Background: compressed air and signals for a robot's gripper come out at the elbow, through a small round opening that also has to be closed.

What the part has to do:
- Close a 51 mm hole in a flat seat 90 mm across, with four M4 threads evenly spaced on a 67 mm circle.
- Carry an air union with an M14 × 1.5 thread and a 17 mm hexagon.
- Carry a signal socket with an M20 × 1.5 thread and a 24 mm hexagon. Both fittings screw in from outside and reach 20 mm behind their hexagons.
- Withstand tugs on hose and lead, and spanner torque.
- Last indoors in oily dust.

Quantity: 200 a year.

The lid doubles as the panel for the two fittings, so its thickness comes from their threads. At 5 mm, a 1.5 mm pitch gets just over three turns, and the plate stays stiff under a spanner.

It is a disc of 80 mm, laser cut from S235, then tapped and zinc plated. Plating is thin enough to leave the threads usable.

The union sits 15 mm to one side of the centre and the socket 12 mm to the other. Both threads then end 22 mm from the centre, inside the 51 mm hole with 3.5 mm to spare. The centres are 27 mm apart; the two hexagons need 23.7 mm corner to corner, so they never touch, whatever angle they are tightened to.

Four 4.5 mm holes on the 67 mm circle take the M4 screws.

The part in CadQuery (millimetres):

```python
"""Core lid."""

import math
import cadquery as cq

CLEAR = {3: 3.4, 4: 4.5, 5: 5.5, 6: 6.6, 8: 9, 10: 11, 12: 13.5, 16: 17.5, 20: 22}  # ISO 273, medium
LID_D = 80
LID_CIRCLE = 67
LID_T = 5
AIR_OUT = (-15, 0)
TOOL_SOCKET = (12, 0)


def polar(radius, angle):
    return radius * math.cos(math.radians(angle)), radius * math.sin(math.radians(angle))


def ring(circle, count, start=0):
    return [polar(circle / 2, start + 360 * k / count) for k in range(count)]


LID_HOLES = ring(LID_CIRCLE, 4, 45)
TAPS = [(14, [AIR_OUT]), (20, [TOOL_SOCKET])]  # (size, points)

lid = (
    cq.Workplane("XY")
    .circle(LID_D / 2)
    .extrude(LID_T)
    .cut(cq.Workplane("XY").pushPoints(LID_HOLES).circle(CLEAR[4] / 2).extrude(LID_T))
)
for size, points in TAPS:
    lid = lid.cut(cq.Workplane("XY").pushPoints(points).circle(size / 2).extrude(LID_T))

result = lid
```
